For the face of a drone's camera we want a bright trim frame that sets off two dark panes. Datum: the centre of the camera's flat front face.

The face is 22 mm high, 14.2 mm wide at the bottom and 16.4 at the top, with corner radii of 3.2 and 2.4 mm. Two lenses, 5 mm across, stand 0.8 mm out of it at 5.3 mm above and below the centre. Each gets its own glossy pane, 1.0 mm thick, glued to the face inside your frame; the panes will be made to your openings and should be as large as possible. The frame is glued on as well.

It carries no load, but the camera points forward and gets touched, so the frame should guard panes and lenses. It should look like metal without its weight. 100,000 a year, in sun and dry air.

A painted ABS moulding gives the metallic look at very little mass, and glues well to a plastic face.

The frame follows the face's outline 0.25 mm inside its edge, so a small error in gluing does not show as an overhang. It is 1.2 mm thick: 0.2 mm proud of the panes and 0.4 mm proud of the lenses, so a flat object touches the frame first.

The rim is 1.1 mm wide and the bar between the two openings 1.3 mm. That leaves the panes about two thirds of the face and still fills in the mould. The openings widen slightly toward the front, as their draft requires, which also lets the panes drop in from there. The outer edge leans in by 3° for release.

The part in CadQuery (millimetres):

```python
"""Bezel. The origin lies 10.4 behind the centre of the camera's front face; -Y is forward and +Z up."""

import math
import cadquery as cq

DRAFT = 1.0
HEAD_FRONT = 10.4
FACE = [(7.1, -11, 3.2), (8.2, 11, 2.4)]                # (x, z, corner radius)
BEZEL_T = 1.2
BEZEL_BAR = 1.1


def slope(angle):
    return math.tan(math.radians(angle))


def inset(corners, by):
    """The outline moved inward, with concentric corners."""
    (x0, z0, r0), (x1, z1, r1) = corners
    lean = (x1 - x0) / (z1 - z0)
    side = by * math.hypot(1, lean)
    return [(x0 + lean * by - side, z0 + by, r0 - by), (x1 - lean * by - side, z1 - by, r1 - by)]


def plan(corners):
    """The sketch of a whole outline, from its lower and upper corners on one side."""
    (x0, z0, r0), (x1, z1, r1) = corners
    return (
        cq.Sketch()
        .polygon([(x0, z0), (x1, z1), (-x1, z1), (-x0, z0), (x0, z0)])
        .vertices("<Y").fillet(r0)
        .reset()
        .vertices(">Y").fillet(r1)
        .reset()
    )


def pad(corners, height, draft=DRAFT):
    """An outline drawn forward from the head's front, narrowing by its draft."""
    front = plan(inset(corners, height * slope(draft)))
    return (
        cq.Workplane("XZ", origin=(0, -HEAD_FRONT, 0))
        .placeSketch(plan(corners), front.moved(cq.Location(cq.Vector(0, 0, height))))
        .loft(ruled=True)
    )


def pane_outline(way):
    """The upper (1) or lower (-1) opening of the bezel."""
    (x0, z0, r0), (x1, z1, r1) = FACE
    edge, waist = 0.25 + BEZEL_BAR, (x0 + x1) / 2
    x, z, r = (x1, z1, r1) if way > 0 else (x0, z0, r0)
    return [(waist - edge, way * 0.65, 1), (x - edge, z - way * edge, r - edge + 0.3)][::way]


bezel = pad(inset(FACE, 0.25), BEZEL_T, 3)
for way in (1, -1):
    bezel = bezel.cut(pad(pane_outline(way), BEZEL_T, -DRAFT))

result = bezel
```
